In a diffusion pump, a disc under the inlet hides most of the hot interior from the chamber. A second, fixed shade is needed in the gap between that disc and the pump wall.

Heights are from the pump's base, angles from the middle of a cooling block on the wall.

- Wall: water-cooled 304L stainless cylinder, inside radius 62 mm. It carries the shade and cools it.
- Room: height 254 to 262.5 mm. The block sits directly above, within 30° either side of 0°.
- A jet stack 69 mm across lifts out through the middle.
- Sight: take lines in a plane through the axis, from radius 35 mm at height 323 mm, passing outside the shade. None may meet the cone below the cylinder lower than 215 mm. The cone's inside radius is 36.5 mm at height 175 and grows 0.353 mm per mm. The top jet lands on it at 204 mm.
- Leave at least 5,000 mm² for gas between shade and wall.
- A brazing furnace with the body, then vacuum and oil vapour.
- 400 a year.

A flat ring with three arms does the job, laser cut in one piece from 3 mm sheet. It is 304L like the wall, so it welds to it, and the low carbon suits the slow cooling in the furnace.

The 70 mm bore passes the jet stack with 0.5 mm a side. The outside is 90 mm: the lowest line of sight past its edge then meets the cone at about 219 mm, above the jet's landing. A ring of 80 mm would let sight down to about 199 mm and expose it.

The arms are 10 mm wide and end 0.125 mm short of the wall, a gap that the weld closes. They take 3 × 10 × 17 = 510 mm² of the π(62² − 45²) = 5,700 mm² passage. They stand at 60°, 180° and 300°, so the block lies midway between two of them.

The arms are also the cooling path. Each watt caught makes a drop of 0.017 / (16 × 90 × 10⁻⁶) = 12 K along them. It must first run round the ring: each 37 mm from midway to an arm gathers about 0.15 W, which adds 0.15 × 0.037 / (2 × 16 × 30 × 10⁻⁶) = 6 K. The hottest part is thus about 18 K above the wall. Their roots have 3 mm radii.

The part in build123d (millimetres):

```python
"""Baffle ring. Hides the top jet's plume from what looks past the disc under the inlet; its arms lead to the cooled wall.

z = 0 is its underside, 258.5 mm above the pump's base; X points to the middle of the cooling block.
"""

from build123d import *

WELD_PLAY = 0.25  # across welded fits in raw tube, sheet and drilled holes
INLET_BORE = 70
WALL = 1.5
BULGE_R = 63.5
RING_T = 3
RING_D = 90
RING_BORE = INLET_BORE
RING_ARMS = 3
RING_ARM_W = 10

with BuildPart() as part:
    with BuildSketch() as outline:
        Circle(RING_D / 2)
        with PolarLocations(BULGE_R / 2, RING_ARMS, start_angle=180):
            Rectangle(BULGE_R, RING_ARM_W)
        fillet(outline.vertices().sort_by_distance((0, 0))[:2 * RING_ARMS], RING_T)
        Circle(BULGE_R - WALL - WELD_PLAY / 2, mode=Mode.INTERSECT)
        Circle(RING_BORE / 2, mode=Mode.SUBTRACT)
    extrude(amount=RING_T)

result = part.part
```
